A mower's two blade spindles hang from a pair of beams, and this plate carries one spindle. 20 a year, for both the left and the right.

- The beams run crosswise, 30 wide and 204 apart between centres, with their tops level.
- The spindle's housing is a steel tube of 54 diameter, welded in upright. Its head, 70 in diameter, rests on top of the plate. It stands 27 off the midline between the beams: to the rear for the right spindle, to the front for the left.
- Four M8 bolts go down through the beams' centrelines, 42 either side of the spindle.
- The spindle must shift 4 either way along the beams, to tension a belt.
- Belts pull with about 500 N along the beams, 130 above the plate, and the spindle has to stay upright.
- Vibration, wet grass.

One plate bridges both beams: 234 long, to cover their full width, and 120 wide. Because the housing's hole lies 27 mm off the middle and everything else is symmetrical, the same piece turned half round serves the other spindle.

It is 8 mm S235. The belts try to tip the spindle, and stiffness grows with the cube of thickness, so 8 mm is 2.4 times as stiff as 6.

The hole is 54.3 mm, a close fit that centres the housing for welding, while the head, seated on the plate, sets its height and keeps it upright. The bolts go through four slots, 9 wide and with 8 mm between end centres, all along the beams, so the spindle slides without turning. Four tightened M8 bolts hold several kilonewtons by friction, far over the 500 N.

The plate is laser cut, with corners of radius 8, tumbled, and powder coated after welding.

CAD program (build123d, mm):

```python
"""Spindle flange. Drawn about the spindle, as it lies at the right one, y to the rear. Its slots let the spindle shift to tension the belt."""

from build123d import *

CLEAR = {4: 4.5, 6: 6.6, 8: 9, 10: 11}  # clearance holes
BEAM = (30, 40, 2)
BEAM_GAUGE = 204
STAGGER = 27
SPINDLE_SLIDE = 4
SPINDLE_FLANGE, SPINDLE_BOLT = (120, BEAM_GAUGE + BEAM[0], 8), 42
HOUSING_D = 54

with BuildPart() as flange:
    with BuildSketch():
        with Locations((0, -STAGGER)):
            RectangleRounded(*SPINDLE_FLANGE[:2], 8)
            with GridLocations(2 * SPINDLE_BOLT, BEAM_GAUGE, 2, 2):
                SlotCenterToCenter(2 * SPINDLE_SLIDE, CLEAR[8], mode=Mode.SUBTRACT)
        Circle(HOUSING_D / 2 + 0.15, mode=Mode.SUBTRACT)
    extrude(amount=SPINDLE_FLANGE[2])

result = flange.part
```
